This part holds the stator of a 1.1 kW fan-cooled motor, sheds 350 W into air blown along it and encloses the cable connections to IP54; 20,000 are needed a year. From its front face, the 135.2 mm stator lies from 28.75 to 113.25 mm, and must stay gripped 80 K above cold against 20 N m. End shields 142 mm apart enter each end with spigots 136.96 mm across and 4.5 long. Four 5 mm rods pass 80 mm from the axis, at 45° to the connection side. On that side, a terminal board sits 78 mm from the axis and 54 from the front, on two M4 screws 62 apart. A 96 mm square lid, centred 49 from the front, seats at 93.6 mm on four M4 screws 84 apart each way, over a 2 mm gasket. Six 2 mm leads, an earth screw and an M20 gland also need places. A quarter turn from that side, a rating plate lies at 85 mm radius on two 2.5 mm rivets 59 apart, centred 69 from the front. Opposite the connections, 122 from the front, goes an M6 thread 9 deep.

Fins, box and screw bosses in one piece point to die-cast aluminium, A380. Four slides form four fields of fins, parallel within each field so that the slide can withdraw. The fins are 2 mm thick at the tip, 12 apart, with 2.5° of draft. They reach 85 mm radius from a barrel of 71.5, and the box cuts short those on its side.

The 135 mm bore is 0.2 mm under the stator. The housing goes on warm, and at 80 K about 0.1 mm of grip remains. The bore ends in a 1 mm shoulder that places the stack, and leaves a 4 mm wall. An M5 hole under the terminal board takes a set screw as a key.

Both ends are turned to 137 mm, 5 deep, so the shields meet the end faces before their spigots bottom. The box is 92 mm square with 3 mm walls, thicker at the gland's thread. Four stops 1.6 mm high limit the gasket's squeeze to 20%.

The part in FreeCAD (millimetres):

```python
"""Housing."""

import FreeCAD as App
import Part
from FreeCAD import Vector
from math import cos, hypot, radians, sin, sqrt, tan

HOUSING_L, BARREL_R, COLLAR_R, COLLAR_L = 142, 71.5, 74.5, 5.5
FIN_R, FIN_T, FIN_PITCH, FINS, FIN_INSET, FIN_DRAFT = 85, 2, 12, 9, 4.5, 2.5
SHORT_FIN_Z = -102  # two fins end behind the box, and keep fingers from the fan
BOSS_Z, BOSS_D, BOSS_THREAD, BOSS_DEPTH = -122, 10.5, 6, 9
SPIGOT_R = 68.5
RECESS_L = 5
CORED_R, CORED_WAIST_R, DIE_STOCK = 67.1, 65.6, 0.6  # the bore as cast, at its ends and in its middle
PLATE_Z = -69
RIVET_SPAN, RIVET_D, RIVET_L = 59, 2.5, 6
BOX_Z, BOX_W, BOX_TOP, BOX_WALL, BOX_CORNER, BOX_DRAFT = -49, 92, 92, 3, 4, 1
LID_SPAN = 84
LID_STOP_D = 6
LID_STOP_H = 1.6
BOARD_Z = -54
BOARD_X = 78
BOARD_SPAN = 62
LEAD_Z = -19
LEAD_OPENING = (32, 12, 4)
LOCK_X, LOCK_D, LOCK_L = 75, 5, 10  # a set screw under the board keys the stator, whose fit eases as the housing warms
EARTH_AT = (76, 28, -26)
GLAND_X, GLAND_Z, GLAND_D = 77, -31, 20  # M20 x 1.5 cable entry
SHEET_T, SHEETS, STACK_Z = 0.5, 169, -HOUSING_L / 2
STACK_L = SHEET_T * SHEETS
STACK_BACK = STACK_Z - STACK_L / 2
STATOR_D = 135


def outline(corners, growth=0):
    """A closed wire through corners (x, y) or (x, y, radius), whose rounded corners can grow outwards."""
    path = []
    for i, (x, y, *radius) in enumerate(corners):
        corner = Vector(x, y, 0)
        if not radius:
            path.append([corner])
            continue
        r = radius[0]
        before = (Vector(*corners[i - 1][:2], 0) - corner).normalize()
        after = (Vector(*corners[(i + 1) % len(corners)][:2], 0) - corner).normalize()
        half = before.getAngle(after) / 2
        centre = corner + (before + after).normalize() * (r / sin(half))
        ends = corner + before * (r / tan(half)), corner + after * (r / tan(half))
        hollow = before.cross(after).z > 0
        grown = r - growth if hollow else r + growth
        path.append([centre + (p - centre).normalize() * grown for p in (ends[0], corner, ends[1])])
    edges = []
    last = path[-1][-1]
    for start, *arc in path:
        edges.append(Part.LineSegment(last, start).toShape())
        last = start
        if arc:
            edges.append(Part.Arc(start, arc[0], arc[1]).toShape())
            last = arc[1]
    return Part.Wire(edges)


def turned(*corners):
    """A body turned from half a section through the axis, with corners (r, z) or (r, z, radius)."""
    half = Part.Face(outline(corners)).rotated(Vector(), Vector(1, 0, 0), 90)
    return half.revolve(Vector(), Vector(0, 0, 1), 360)


def mirrored(half):
    """The corners of an outline that is symmetric about the x axis."""
    return [(x, -y, *r) for x, y, *r in half] + half[::-1]


def rounded(width, height, radius):
    """The corners of a rounded rectangle."""
    return mirrored([(-width / 2, height / 2, radius), (width / 2, height / 2, radius)])


def polar(r, angle, z=0):
    return Vector(r * cos(radians(angle)), r * sin(radians(angle)), z)


def slope(angle):
    return tan(radians(angle))


def placed(shape, place):
    shape.Placement = place * shape.Placement
    return shape


def drafted(corners, place, length, draft):
    """A body that rises from an outline at a place, and widens with its draft."""
    foot = outline(corners)
    head = outline(corners, length * slope(draft)).translated(Vector(0, 0, length))
    return placed(Part.makeLoft([foot, head], True, True), place)


def drilled(place, d, depth, thread=0, thread_depth=0):
    """The room of a hole that goes down from a place, with its drill point and its thread at the major diameter."""
    mouth = [(thread / 2, 1), (thread / 2, -thread_depth), (d / 2, -thread_depth)] if thread else [(d / 2, 1)]
    hole = turned((0, 1), *mouth, (d / 2, -depth), (0, -depth - d / 2 / slope(59)))
    return placed(hole, place)


def boss(place, d, length=17, draft=FIN_DRAFT):
    """A round boss that widens as it goes down from a place."""
    return placed(Part.makeCone(d / 2 + length * slope(draft), d / 2, length, Vector(0, 0, -length)), place)


def facing(point, way, across=Vector(0, 0, 1)):
    """A place that looks one way, with its x axis across."""
    return App.Placement(point, App.Rotation(across, way.cross(across), way, "ZXY"))


def shifted(x, y, z=0):
    return App.Placement(Vector(x, y, z), App.Rotation())


def on_box(x, y=0, z=BOX_Z):
    """A place in the terminal box, looking out of it."""
    return facing(Vector(x, y, z), Vector(1, 0, 0), Vector(0, 1, 0))


def into_box(x, y=0, z=BOX_Z):
    """A place in the terminal box, looking towards the barrel."""
    return facing(Vector(x, y, z), Vector(-1, 0, 0), Vector(0, 1, 0))


RIVET_PLACES = [facing(Vector(0, FIN_R, PLATE_Z + side * RIVET_SPAN / 2), Vector(0, 1, 0)) for side in (-1, 1)]
BOSS_PLACE = facing(Vector(-FIN_R, 0, BOSS_Z), Vector(-1, 0, 0))
LID_HOLES = [shifted(x * LID_SPAN / 2, y * LID_SPAN / 2) for x in (-1, 1) for y in (-1, 1)]
BOARD_HOLES = [shifted(side * BOARD_SPAN / 2, 0) for side in (-1, 1)]
BOARD_PLACE, EARTH_PLACE, LOCK_PLACE = on_box(BOARD_X, z=BOARD_Z), on_box(*EARTH_AT), on_box(LOCK_X, z=BOARD_Z)
LID_PLACE = on_box(BOX_TOP + LID_STOP_H)
GLAND_PLACE = facing(
    Vector(GLAND_X, -BOX_W / 2 - (BOX_TOP - GLAND_X) * slope(BOX_DRAFT), GLAND_Z), polar(1, BOX_DRAFT - 90)
)
HOUSING_HOLES = [
    (BOSS_PLACE, 5, BOSS_DEPTH + 2, BOSS_THREAD, BOSS_DEPTH),
    *[(place, RIVET_D, RIVET_L + 1) for place in RIVET_PLACES],
    *[(LID_PLACE * hole, 3.3, 12, 4, 10) for hole in LID_HOLES],
    *[(BOARD_PLACE * hole, 3.3, 10, 4, 8) for hole in BOARD_HOLES],
    (EARTH_PLACE, 3.3, 9.5, 4, 8),
    (LOCK_PLACE, 4.2, LOCK_L + 1.5, LOCK_D, LOCK_L),
]


def box_mouth():
    """The corners of the opening of the terminal box, which goes round the four screw bosses."""
    far, near = BOX_W / 2 - BOX_WALL, LID_SPAN / 2 - 4
    corner = [(far, near - 1.5, 2), (near, near, 2.5), (near - 1.5, far, 2)]
    turn = lambda x, y, k: turn(-y, x, k - 1) if k else (x, y)
    return [(*turn(x, y, k), r) for k in range(4) for x, y, r in corner]


def both_ends(half):
    """Corners (r, depth from the end face) at the front of the housing and again at its back."""
    return [(r, -depth, *f) for r, depth, *f in half] + [(r, depth - HOUSING_L, *f) for r, depth, *f in half[::-1]]


def bore_core():
    return turned(
        (0, DIE_STOCK),
        (CORED_R, DIE_STOCK),
        (CORED_WAIST_R, STACK_Z),
        (CORED_R, -HOUSING_L - DIE_STOCK),
        (0, -HOUSING_L - DIE_STOCK),
    )


def barrel():
    return Part.makeCylinder(BARREL_R, HOUSING_L, Vector(), Vector(0, 0, -1))


def fin(y):
    tip, root = sqrt((FIN_R - FIN_T / 2) ** 2 - y * y) + FIN_T / 2, sqrt(BARREL_R**2 - y * y) - 3
    corners = mirrored([(root, FIN_T / 2 + (tip - root) * slope(FIN_DRAFT)), (tip, FIN_T / 2, 0.9)])
    return Part.Face(outline(corners)).extrude(Vector(0, 0, -HOUSING_L)).translated(Vector(0, y, 0))


def finned_barrel():
    """The barrel with four fields of parallel fins, less the two whose place the box takes."""
    fins = [
        fin(FIN_PITCH * k).rotated(Vector(), Vector(0, 0, 1), side)
        for side in range(0, 360, 90)
        for k in range(-(FINS // 2), FINS // 2 + 1)
        if side or abs(k) < FINS // 2
    ]
    body = barrel().multiFuse(fins).removeSplitter()
    roots = [
        e
        for e in body.Edges
        if e.BoundBox.ZLength > 1 and abs(hypot(e.CenterOfMass.x, e.CenterOfMass.y) - BARREL_R) < 0.01
    ]
    return body.makeFillet(1, roots)


def housing_casting():
    """The finned barrel with its box and bosses, as it leaves the die."""
    depth = BOX_TOP - BARREL_R / 2
    room = drafted(box_mouth(), into_box(BOX_TOP), depth, -1.3 * BOX_DRAFT).cut(barrel())

    bosses = [
        boss(BOSS_PLACE, BOSS_D),
        boss(EARTH_PLACE, 8),
        boss(LOCK_PLACE, 2 * LOCK_D),
        *[boss(BOARD_PLACE * hole, 8) for hole in BOARD_HOLES],
        *[boss(place * shifted(0, 0, -0.1), 6) for place in RIVET_PLACES],
        *[boss(LID_PLACE * hole, LID_STOP_D, LID_STOP_H, 3.5) for hole in LID_HOLES],
    ]
    # the wall is thicker for the gland's thread
    gland_pad = drafted(
        rounded(3.5, GLAND_D + 5, 1.5),
        into_box(BOX_TOP - 1, BOX_WALL - BOX_W / 2 + 0.5, GLAND_Z),
        depth,
        1.3 * BOX_DRAFT,
    )

    behind_box = Part.Face(
        Part.makePolygon([
            Vector(0, -FIN_R, SHORT_FIN_Z + BARREL_R * slope(FIN_DRAFT)),
            Vector(FIN_R, -FIN_R, SHORT_FIN_Z - (FIN_R - BARREL_R) * slope(FIN_DRAFT)),
            Vector(FIN_R, -FIN_R, -HOUSING_L - 1),
            Vector(0, -FIN_R, -HOUSING_L - 1),
            Vector(0, -FIN_R, SHORT_FIN_Z + BARREL_R * slope(FIN_DRAFT)),
        ])
    ).extrude(Vector(0, 2 * FIN_R, 0))
    short_fins = [fin(side * (FINS // 2) * FIN_PITCH).common(behind_box) for side in (-1, 1)]

    # the seam of the turned envelope lies between two fields of fins
    envelope = turned(*both_ends([(0, FIN_INSET - 5), (FIN_R + 0.3, FIN_INSET, 3)])).rotated(
        Vector(), Vector(0, 0, 1), 45
    )
    collars = turned(
        *both_ends([(0, -DIE_STOCK), (COLLAR_R, -DIE_STOCK), (COLLAR_R, COLLAR_L, 1), (BARREL_R - 1, COLLAR_L + 2.5)])
    )
    box = drafted(rounded(BOX_W, BOX_W, BOX_CORNER), into_box(BOX_TOP), depth, BOX_DRAFT)
    lead_opening = drafted(rounded(*LEAD_OPENING), into_box(BARREL_R + 1, z=LEAD_Z), 12, -5)
    return (
        finned_barrel()
        .multiFuse(short_fins)
        .common(envelope)
        .fuse(collars)
        .fuse(box)
        .cut(room)
        .removeSplitter()
        .multiFuse(bosses)
        .fuse(gland_pad)
        .cut(lead_opening)
        .cut(bore_core())
    )


RECESS = [(SPIGOT_R + 0.5, 0), (SPIGOT_R, 0.5), (SPIGOT_R, RECESS_L)]  # (r, depth from the end face)
STATOR_SEAT = [(STATOR_D / 2 + 0.4, -RECESS_L), (STATOR_D / 2, -RECESS_L - 1.5), (STATOR_D / 2, STACK_BACK)]

ends = both_ends([(0, -1), (FIN_R, -1), (FIN_R, 0), *RECESS, (CORED_WAIST_R - 1, RECESS_L)])
holes = [drilled(*hole) for hole in HOUSING_HOLES] + [drilled(GLAND_PLACE, GLAND_D, 8)]
housing = (
    housing_casting()
    .cut(turned(*ends))
    .cut(turned((0, -RECESS_L), *STATOR_SEAT, (0, STACK_BACK)))
    .cut(holes)
    .removeSplitter()
)

result = housing
Part.show(result)
```
